An optical encoder at the back of an IP65 servo motor needs a cover that also lets its cable out. Take the cover's rim as z = 0, z rearward, y up.
- The shield in front has a 35 mm spigot, 3 mm long, with an O-ring, and 2.7 mm deep M2 threads at (-17.2, 10.2) and its quarter turns.
- Screw heads up to 7 mm across pass or sit at all four corners, 16.3 to 16.5 mm from both axes.
- Inside: a 32.2 mm encoder to z 14.4, then plug and folded wires to z 20.1.
- A 6 mm cable leaves upward at z 15. It carries a crimped ferrule, 7.8 x 2.5, which must not be pushed inward.
- A cable clamp with a flat rubber seal lands above the outlet; its M2 screws stand 7.5 mm to each side and reach 3 mm in.
- Inverter leads run close by, so keep electrical noise out.
- Room: 45 mm square, 34 mm long. Make 50,000 a year.

Metal screens the encoder from the inverter leads, and at this volume a die casting in A380 gives the shell, pad and scoops in one shot. A black textured powder coat finishes it, but the rim and the seat stay bare: there the cover must touch the shield metal to metal, or the screen would float.

All four corners are scooped for the screw heads. That pushes the cover's own screws beside the scoops, in a pinwheel, with heads sunk 2.1 mm into the rear. The shell is 23.5 mm long: 21.7 mm of room for the wires and a 1.8 mm back wall. The room tapers by 1.5° and still clears the encoder by 0.7 mm at z = 14.4. The 35 mm seat at the rim is cut to size for the O-ring.

The cable pad rises to 21.2 mm above the axis, which gives a flat face for the seal and depth for the clamp's threads. An 8 mm counterbore, 2.7 mm deep, takes the ferrule; the 6.5 mm hole below leaves a shelf that stops it going inward. The pad lies across the die's draw, so a slide forms it.

CAD program (build123d, mm):

```python
"""Encoder cover."""

import math
from build123d import *

FRAME = 40
HALF = FRAME / 2
FLANGE_T = 6.5
HOUSING_L = 46.8
SHIELD_T = 2.7
COVER_L = 23.5
HOUSING_X = -FLANGE_T - HOUSING_L  # the housing's rear face
COVER_X = HOUSING_X - SHIELD_T  # the cover's rim
LEAD_IN = 0.3
CORE_DRAFT = 3.5
M2, M2_5, M3 = 2, 2.5, 3
PITCH = {M2: 0.4, M2_5: 0.45, M3: 0.5}
MOUTH, SHORT_RUN_OUT = 0.2, 1.6  # a tapped hole's chamfer; pitches of run-out in a thin wall
CLEARANCE = {M2: 2.3, M2_5: 2.8}
FRONT_SEAT_D = 35
COVER_W, COVER_DRAFT, COVER_WALL = 39.8, 1, 1.8
COVER_RIM_L, COVER_RIM_STEP = 0.8, 0.2  # the band along the shield
COVER_SCOOP = [(COVER_W / 2, 12.4, 1.3), (12.6, 12.8, 3.6), (12.1, COVER_W / 2, 1.3)]  # one corner, fuller beside its screw
COVER_SCREW_FAR, COVER_SCREW_NEAR = 17.2, 10.2
COVER_SCREWS = [(COVER_SCREW_FAR, COVER_SCREW_NEAR), (-COVER_SCREW_NEAR, COVER_SCREW_FAR), (-COVER_SCREW_FAR, -COVER_SCREW_NEAR), (COVER_SCREW_NEAR, -COVER_SCREW_FAR)]
HEAD_NOTCH_R, HEAD_NOTCH_DEPTH, COVER_EDGE_R = 2.6, 2.1, 0.4
COVER_ROOM_R, COVER_ROOM_DRAFT, COVER_ROOM_FILLET, COVER_SEAT_L = 17.2, 1.5, 2.5, 3.5
OUTLET_X, PAD_L, PAD_W, PAD_TOP, PAD_DRAFT = -71, 11, 19.4, 21.2, 3
OUTLET_HOLE_D, CLAMP_SCREW_Y, CLAMP_THREAD_L = 6.5, 7.5, 3.7
FERRULE_D, FERRULE_L, FERRULE_PLAY = 7.8, 2.5, 0.2  # crimped on the cable's jacket, it takes pull and push
CLAMP_CORNER_R = 0.9


def polar(radius, angle):
    return radius * math.cos(math.radians(angle)), radius * math.sin(math.radians(angle))


def turned_by(point, angle):
    """A corner (x, y, ...) turned about the origin."""
    c, s = polar(1, angle)
    return (point[0] * c - point[1] * s, point[0] * s + point[1] * c, *point[2:])


def slope(angle):
    return math.tan(math.radians(angle))


def outline(corners, plane=Plane.XY):
    """A polygon of corners (x, y) or (x, y, radius)."""
    with BuildSketch(plane) as sketch:
        Polygon(*[c[:2] for c in corners], align=None)
        for x, y, *radius in corners:
            if radius and radius[0]:
                fillet(sketch.vertices().sort_by_distance((x, y, 0))[0], radius[0])
    return sketch.sketch


def drafted(sketch, amount, angle, end_radius=0):
    """An extrusion that narrows by its draft angle, or with a negative one widens; its far end may be rounded."""
    prisms = []
    for face in sketch.faces():
        with BuildPart() as prism:
            extrude(face, amount)
            sides = [f for f in prism.faces() if abs(f.normal_at().dot(face.normal_at())) < 0.5]
            draft(sides, Plane(face), angle if amount > 0 else -angle)
            if end_radius:
                fillet(prism.edges().group_by(Axis.Z)[-1 if amount > 0 else 0], end_radius)
        prisms.append(prism.part)
    return prisms


def half_section(profile):
    """A profile of (radius, z), ready to revolve about z."""
    return outline(profile, Plane.XZ)


def closed(profile):
    """An open profile of (radius, z), led back along the axis."""
    return [(0, profile[0][1]), *profile, (0, profile[-1][1])]


def drilled_depth(d, length, run_out=3):
    """To the drill's point, under a thread of that length and its run-out in pitches."""
    return length + run_out * PITCH[d] + (d - PITCH[d]) / 2 * slope(31)


def tapped_hole(d, length, run_out=3):
    """A blind tapped hole from z = 0 down, with a chamfered mouth."""
    core, end = (d - PITCH[d]) / 2, length + run_out * PITCH[d]
    with BuildPart() as hole:
        revolve(half_section([(0, 0), (d / 2 + MOUTH, 0), (d / 2, -MOUTH), (d / 2, -length), (core, -length), (core, -end), (0, -drilled_depth(d, length, run_out))]), Axis.Z)
    return hole.part


COVER_OUTLINE = [turned_by(c, a) for a in range(0, 360, 90) for c in COVER_SCOOP]
TOP_WALL = 7  # deeper than the top wall under the outlet, so that its hole runs through
COVER_ROOM_L = COVER_L - COVER_WALL
COVER_ROOM = [(COVER_ROOM_R, 0), (COVER_ROOM_R - COVER_ROOM_L * slope(COVER_ROOM_DRAFT), COVER_ROOM_L, COVER_ROOM_FILLET)]
COVER_SEAT = [(FRONT_SEAT_D / 2 + LEAD_IN, 0), (FRONT_SEAT_D / 2, LEAD_IN), (FRONT_SEAT_D / 2, COVER_SEAT_L)]
COVER_PAD = Plane((0, PAD_TOP, COVER_X - OUTLET_X), x_dir=(0, 0, 1), z_dir=(0, 1, 0))
COVER_HOLES = [(-x, y) for x, y in COVER_SCREWS]
FERRULE_SEAT_D, FERRULE_SEAT_L = FERRULE_D + FERRULE_PLAY, FERRULE_L + FERRULE_PLAY


def cover_shell(stock=0):
    """The cover as it is cast, with stock on its rim."""
    corners = [(-x, y, r) for x, y, r in reversed(COVER_OUTLINE)]
    body = offset(outline(corners), -COVER_RIM_STEP)
    left, low = HEAD_NOTCH_R - COVER_SCREW_FAR, COVER_SCREW_NEAR - HEAD_NOTCH_R
    notch = [(left, low, HEAD_NOTCH_R), (left, HALF), (-HALF - 1, HALF), (-HALF - 1, low)]
    with BuildPart() as shell:
        add(drafted(body, COVER_L, COVER_DRAFT))
        fillet(shell.edges().group_by(Axis.Z)[-1], COVER_EDGE_R)
        extrude(outline(corners), COVER_RIM_L)
        for angle in range(0, 360, 90):
            seat = outline([turned_by(c, angle) for c in notch], Plane.XY.offset(COVER_L - HEAD_NOTCH_DEPTH))
            add(drafted(seat, HEAD_NOTCH_DEPTH, -CORE_DRAFT), mode=Mode.SUBTRACT)
        with BuildSketch(COVER_PAD, mode=Mode.PRIVATE) as pad:
            RectangleRounded(PAD_L, PAD_W, CLAMP_CORNER_R)
        add(drafted(pad.sketch, HALF - 1 - PAD_TOP, -PAD_DRAFT))
        if stock:
            extrude(outline(corners), -stock)
        revolve(half_section(closed([(COVER_ROOM_R + stock * slope(COVER_ROOM_DRAFT), -stock), COVER_ROOM[1]])), Axis.Z, mode=Mode.SUBTRACT)
    return shell.part


shell, thread = cover_shell(), tapped_hole(M2, CLAMP_THREAD_L, SHORT_RUN_OUT)
with BuildPart() as cover:
    add(shell)
    revolve(half_section(closed(COVER_SEAT)), Axis.Z, mode=Mode.SUBTRACT)
    with Locations(*COVER_HOLES):
        Hole(CLEARANCE[M2] / 2)
    with BuildSketch(COVER_PAD):
        Circle(OUTLET_HOLE_D / 2)
    extrude(amount=-TOP_WALL, mode=Mode.SUBTRACT)
    with BuildSketch(COVER_PAD):
        Circle(FERRULE_SEAT_D / 2)
    extrude(amount=-FERRULE_SEAT_L, mode=Mode.SUBTRACT)
    with Locations(*[COVER_PAD.location * Pos(0, y) for y in (-CLAMP_SCREW_Y, CLAMP_SCREW_Y)]):
        add(thread, mode=Mode.SUBTRACT)

result = cover.part
```
